At its rear end, a hammer body 165 mm high is gripped between two side plates. We need the spacer that sits between plate and body on each side, 800 a year. The body's recess is 52 mm long and 6 mm deep, and its floor is 25 mm from the plate's inner face. Two M30 bolts cross at the recess's middle, 104 mm above and below the axis, each pulling 117 kN. The body is already held lengthwise at its front end, with 0.3 mm of play, and mustn't be held twice.

This spacer only clamps. I make it 50 mm long, which leaves 1 mm at each end of the recess. That is more than the front end's 0.3 mm, so the body never bears on this spacer's ends. Its thickness is the given 25 mm.

It is 264 mm high to take in both bolts, through 32 mm holes with 9 mm of steel at each side. Clamping presses 234 kN on 50 x 165 mm of recess floor, or 28 MPa.

Bending is the harder case, since each bolt pulls 21.5 mm beyond the body's edge. Welded to a 12 mm side plate, the 37 mm section sees 117,000 x 21.5 / (50 x 37² / 6) = 220 MPa. S355 stands that, but the bolts shouldn't be tightened further. The blank is laser-cut and its holes drilled; its edges locate nothing, so they stay as cut. The corners are cut off by 10 mm.

The model, in FreeCAD:

```python
"""Rear pad."""

import FreeCAD as App
import Part
from FreeCAD import Vector

PAD_T = 25
BOLT_Z = 104
BOLT_HOLE = 32
PAD_H = 264
PAD_CHAMFER = 10
REAR_PAD_L = 50

pad = Part.makeBox(REAR_PAD_L, PAD_H, PAD_T, Vector(-REAR_PAD_L / 2, -PAD_H / 2, 0))
upright_edges = [e for e in pad.Edges if e.BoundBox.ZLength > PAD_T / 2]
pad = pad.makeChamfer(PAD_CHAMFER, upright_edges)

holes = [
    Part.makeCylinder(BOLT_HOLE / 2, PAD_T + 2, Vector(0, y, -1))
    for y in (BOLT_Z, -BOLT_Z)
]

result = pad.cut(holes)
Part.show(result)
```
